A small servo in a robot's elbow drives a toothed belt, and this plate holds it and lets the belt be tightened. The servo weighs 1.1 kg and has a 60 mm square flange, a 50 mm pilot 3 high and four M5 holes on a 70 circle. It hangs through a window 64 mm wide in a cast wall, which has M5 threads on a 36 × 76 rectangle about the motor's axis, the 36 along the belt. The driven axis is 89.8 mm away, and round it a disc of 53 mm radius lies on the same wall. The belt pulls about 40 N at peak, plus its tension. We build 300 robots a year.

The plate bridges the window and slides along the belt. Slots do that more simply than a tensioner pulley, which would need a bearing and more room. Each of the four slots lets the plate move 2.5 mm either way.

It is 92 mm long across the window, so it rests on 14 mm of wall at each end. Along the belt it is only 62 wide: its edge is then 58.8 from the driven axis, and even slid right in it clears the disc by 3 mm.

I use 6.35 mm aluminium 6061. The servo's screws are tapped straight into it, with about eight turns of thread, which saves four nuts. Outline and slots are laser cut. The 50 mm pilot hole is bored afterwards, since a laser edge isn't true enough to centre the motor.

The model, in FreeCAD:

```python
"""J4 motor plate."""

import math
import FreeCAD as App
import Part
from FreeCAD import Vector

CLEAR = {3: 3.4, 4: 4.5, 5: 5.5, 6: 6.6, 8: 9, 10: 11, 14: 15.5}
SERVO_60 = {"pilot": 50, "circle": 70, "screw": 5}
J4_PLATE_SIZE = (62, 92)
J4_PLATE_HOLES = (36, 76)
PLATE_T = 6.35
PLATE_SLOT = 5


def polar(r, angle):
    return r * math.cos(math.radians(angle)), r * math.sin(math.radians(angle))


def ring(circle, count, start=0.0):
    return [Vector(*polar(circle / 2, start + k * 360 / count), 0) for k in range(count)]


def drill(at, d):
    return Part.makeCylinder(d / 2, PLATE_T + 2, at - Vector(0, 0, 1))


def slot(x, y, separation, width):
    """A slot along x through the plate."""
    x0, x1 = x - separation / 2, x + separation / 2
    r = width / 2
    z = -1
    wire = Part.Wire([
        Part.LineSegment(Vector(x0, y - r, z), Vector(x1, y - r, z)).toShape(),
        Part.Arc(Vector(x1, y - r, z), Vector(x1 + r, y, z), Vector(x1, y + r, z)).toShape(),
        Part.LineSegment(Vector(x1, y + r, z), Vector(x0, y + r, z)).toShape(),
        Part.Arc(Vector(x0, y + r, z), Vector(x0 - r, y, z), Vector(x0, y - r, z)).toShape(),
    ])
    return Part.Face(wire).extrude(Vector(0, 0, PLATE_T + 2))


size = J4_PLATE_SIZE
holes = J4_PLATE_HOLES

p = Part.makeBox(size[0], size[1], PLATE_T, Vector(-size[0] / 2, -size[1] / 2, 0))
p = p.makeFillet(6, [e for e in p.Edges if e.BoundBox.ZLength > PLATE_T / 2])

cuts = [slot(sx * holes[0] / 2, sy * holes[1] / 2, PLATE_SLOT, CLEAR[5])
        for sx in (-1, 1) for sy in (-1, 1)]
# Motor pilot
cuts.append(drill(Vector(0, 0, 0), SERVO_60["pilot"]))
# Motor screws
cuts += [drill(at, SERVO_60["screw"]) for at in ring(SERVO_60["circle"], 4, 45)]

result = p.cut(cuts)
Part.show(result)
```
